- Holds and centres one end of a return spring round a cylinder's rod. One design must serve both ends; two per cylinder, 600 a year.
- Datum: the plane that the seat rests on, distances toward the spring.
- Spring: 1.6 mm wire, 20.4 mm inside, 23.6 mm outside, 34 to 56 N.
- Rod: 12 mm, through the middle, sliding at the front end.
- Front end: a step 24 H7, 2 mm deep, must hold the seat for good; beyond it the pocket is 25 mm wide.
- Rear end: the piston has a hub 17.3 mm across and 8 mm high. A ring with a 26 mm bore passes round the seat here.
- At full stroke the two resting planes are 40.5 mm apart, and the seats must not meet.
- At assembly the spring arrives unseen, perhaps lying against the rod, and must find its place.
- Greased, -10 to 80 °C.

One piece for both ends needs a rim that presses into the step and a bore that fits the hub. It is turned from C360 brass, which cuts cleanly and does not score the rod if they touch.

The flange is 24.05 mm across and 2 mm thick: tight in the step, free in the 26 mm ring. A 20 mm sleeve fills the spring to within 0.2 mm a side. The bore, 17.5 mm wide and 8.5 mm deep, slips over the hub with 0.5 mm to spare at its end, so the flange does the resting. At 18 mm long, two seats leave 4.5 mm between them at full stroke.

The last 5 mm is a cone down to 13.2 mm. Its tip stands 0.6 mm above the rod, less than the wire's 0.8 mm radius, so a coil that lies on the rod climbs it. The rod passes through at 12.5 mm.

The model, in build123d:

```python
"""Spring seat."""

from build123d import *

EDGE_BREAK = 0.4
LEAD = 0.5  # lead-in for the rod, where the wide bore steps down to the narrow one
POCKET_STEP_D = 24
HUB_L = 8
SEAT_PRESS, SEAT_T, SEAT_BORE, SEAT_BORE_DEPTH = 0.05, 2, 17.5, HUB_L + 0.5
SLEEVE_D, SEAT_L = 20, 18
NOSE_D, NOSE_L, NOSE_BORE = 13.2, 5, 12.5  # a cone that starts at the rod, and so finds the spring wherever it lies
SEAT_D = POCKET_STEP_D + SEAT_PRESS
ON_END = (Align.CENTER, Align.CENTER, Align.MIN)


def rims(part, axis, place, d):
    """The circular edges of diameter d at that place along the axis."""
    circles = part.edges().filter_by(GeomType.CIRCLE)
    return circles.filter_by(lambda e: abs(2 * e.radius - d) < 1e-3 and abs(e.arc_center.dot(axis.direction) - place) < 1e-3)


with BuildPart() as seat:
    Cylinder(SEAT_D / 2, SEAT_T, align=ON_END)
    Cylinder(SLEEVE_D / 2, SEAT_L - NOSE_L, align=ON_END)
    with Locations((0, 0, SEAT_L - NOSE_L)):
        Cone(SLEEVE_D / 2, NOSE_D / 2, NOSE_L, align=ON_END)
    with Locations(Plane.XY.reverse()):
        CounterBoreHole(NOSE_BORE / 2, SEAT_BORE / 2, SEAT_BORE_DEPTH)
    chamfer(rims(seat, Axis.Z, 0, SEAT_D) + rims(seat, Axis.Z, 0, SEAT_BORE), EDGE_BREAK)
    chamfer(rims(seat, Axis.Z, SEAT_BORE_DEPTH, NOSE_BORE), LEAD)

result = seat.part
```
